A robot's front bumper slides back 15 mm on two 12 mm ground pins, and this part holds the linear bearing of one pin under the chassis. The chassis underside lies 33.5 mm above the pin's axis. The bearing is a sealed ball bush, 21 mm across and 57 long, which must not be squeezed. Its front face lies 28 mm behind the bumper's bar when the bumper is out. A return spring 20 mm across fills that distance round the pin. The bar must stop on this part after its 15 mm, and a 20 mm clip on the pin must stop on its back when the bumper returns. A hit on the bumper's end twists the bearing by 5 N m. Dry indoor use; 240 a year.

Both end stops can be faces of one block. The front face stands 13 mm ahead of the bush, so the bar meets it after exactly 15 mm, and the spring then has 13 mm of bore to hide in. Behind the bush a 4 mm wall with a 14 mm hole lets the pin through, sets the bush's depth and gives the clip its stop. That makes the block 74 mm long.

It is sawn from 30 × 50 mm aluminium flat bar, milled to 28 × 48 mm and to length, then bored and tapped. The bore is 21.03 mm: a press fit would close the bush on its balls, so retaining compound holds it. It leaves 3.5 mm of wall at the sides and 4 mm below. Two M5 threads in the top, 40 mm apart along the pin, take the twist into the chassis. They end well above the bore.

The model, in OpenSCAD:

```openscad
// Bumper guide. About the pin, from its front face. The bush lies against the back wall with the spring before it, and the bar stops on the front face.

$fn = 96;
eps = 0.01;

GUIDE_BOLT = 5;
PITCH = 0.8;
TAP_DRILL = 4.2;
LEAD_IN = 0.5;
CHASSIS_Z = 138;
BUMPER_PIN_Z = 104.5;
BUMPER_PIN_D = 12;
BUMPER_GUIDE = [74, 28, 48];
GUIDE_WALL = 4;
GUIDE_BOLT_XS = [17, 57];
BALL_BUSH_D = 21;
BALL_BUSH_SEAT = BALL_BUSH_D + 0.03;  // a press would close the bush up: it is set with retaining compound

length = BUMPER_GUIDE[0];
width = BUMPER_GUIDE[1];
height = BUMPER_GUIDE[2];
top = CHASSIS_Z - BUMPER_PIN_Z;

// A hole down from the origin.
module drill(diameter, depth) {
    translate([0, 0, -depth])
        cylinder(d = diameter, h = depth + eps);
}

// A blind thread, drilled three pitches deeper.
module tap(size, depth) {
    drill(size, depth);
    drill(TAP_DRILL, depth + 3 * PITCH);
}

module lead_in(diameter) {
    translate([0, 0, -LEAD_IN])
        cylinder(r1 = diameter / 2, r2 = diameter / 2 + LEAD_IN + eps, h = LEAD_IN + eps);
}

difference() {
    translate([0, -width / 2, top - height])
        cube([length, width, height]);

    // from the front face
    rotate([0, -90, 0]) {
        drill(BALL_BUSH_SEAT, length - GUIDE_WALL);
        drill(BUMPER_PIN_D + 2, length + eps);
        lead_in(BALL_BUSH_SEAT);
    }

    for (x = GUIDE_BOLT_XS)
        translate([x, 0, top])
            tap(GUIDE_BOLT, 12);
}
```
